Crates 680 mm wide and up to 800 kg slide lengthwise onto a robot's deck between two steel side rails, whose inner faces are 742 mm apart. Each rail needs a rubbing strip that steers a crate arriving up to 15 mm off centre and keeps it off the steel.

Heights are from the floor, lengths from the rail's open end. The crate's bottom runs at 465 mm. Sensors at 548 mm, 12 mm across, stand 6 mm proud of the rail and must not be touched. Near both ends of the rail a steel bearing plate on its inner face reaches 477 mm up and stands 10 mm proud, its screw ends 11 mm; crates must clear these too. The rail's wall is 4 mm thick and can be tapped; the strip may run from 0 to 1,260 mm, where a rear panel begins. Side force is up to 1.6 kN. 400 a year, one pattern for left and right.

The strip should slide well, spare the crates and be cheap to replace, so it is white HDPE, sawn from flat stock.

At 12 mm thick the two strips leave 718 mm, or 19 mm on each side of a crate, and the crate's flank passes 6 mm clear of the sensors. It clears the bearing plates' screw ends by only 1 mm, so a strip must be changed before it has worn that much. The height is 45 mm. Set with its middle 503 mm up, the strip begins above the crate's bottom edge and the bearing plates, and ends below the sensors.

It is 1,256 mm long. The open end is sawn to a bevel that runs out over 21 mm, 30° to the direction of travel, so a crate's corner is turned inward instead of caught.

Five M4 countersunk screws, 280 mm apart on the centre line, go into threads in the rail, with their heads 2 mm under the rubbing face, in 9 mm bores. Were the heads flush, crates would rub on steel as soon as the strip wears; at this depth they are still 1 mm under the face when the strip has worn the 1 mm that it may. The section is symmetrical, so one pattern fits both sides.

The part in FreeCAD (millimetres):

```python
"""Guide strip. Lies along x with its back on z = 0; the front end is bevelled to lead the load in.

The origin is the middle of the strip's length and height: 628 mm from the rail's open end, which lies toward -x, and 503 mm above the floor.
"""

import math
import FreeCAD as App
import Part
from FreeCAD import Vector

CLEAR = {3: 3.4, 4: 4.5, 5: 5.5, 6: 6.6, 8: 9, 10: 11, 12: 13.5}
SUNK_HEAD = 2.24  # ISO 10642, times the thread
RAIL_HALF = 646
STRIP_H = 45
STRIP_T, STRIP_END, STRIP_PITCH, STRIP_LEAD_IN = 12, 610, 280, 60
STRIP_BORE, STRIP_SINK = 9, 2  # keeps the screw heads under the rubbing face as it wears: diameter and depth


def level(points, z):
    """Places at one height."""
    return [Vector(x, y, z) for x, y in points]


def holes(shape, d, depth, places):
    return shape.cut([Part.makeCylinder(d / 2, depth, p - Vector(0, 0, depth)) for p in places])


def countersunk(shape, d, depth, places):
    head = SUNK_HEAD * d
    shape = holes(shape, CLEAR[d], depth, places)
    return shape.cut([Part.makeCone(0, head / 2, head / 2, p - Vector(0, 0, head / 2)) for p in places])


STRIP_SCREWS = [STRIP_PITCH * k for k in range(-2, 3)]

half = (STRIP_END + RAIL_HALF) / 2
profile = [(-half, 0), (half, 0), (half, STRIP_T), (STRIP_T * math.tan(math.radians(STRIP_LEAD_IN)) - half, STRIP_T)]
outline = Part.makePolygon([Vector(x, -STRIP_H / 2, z) for x, z in profile + profile[:1]])
strip = Part.Face(outline).extrude(Vector(0, STRIP_H, 0))
strip = holes(strip, STRIP_BORE, STRIP_SINK, level([(x, 0) for x in STRIP_SCREWS], STRIP_T))
strip = countersunk(strip, 4, STRIP_T - STRIP_SINK, level([(x, 0) for x in STRIP_SCREWS], STRIP_T - STRIP_SINK))

result = strip
Part.show(result)
```
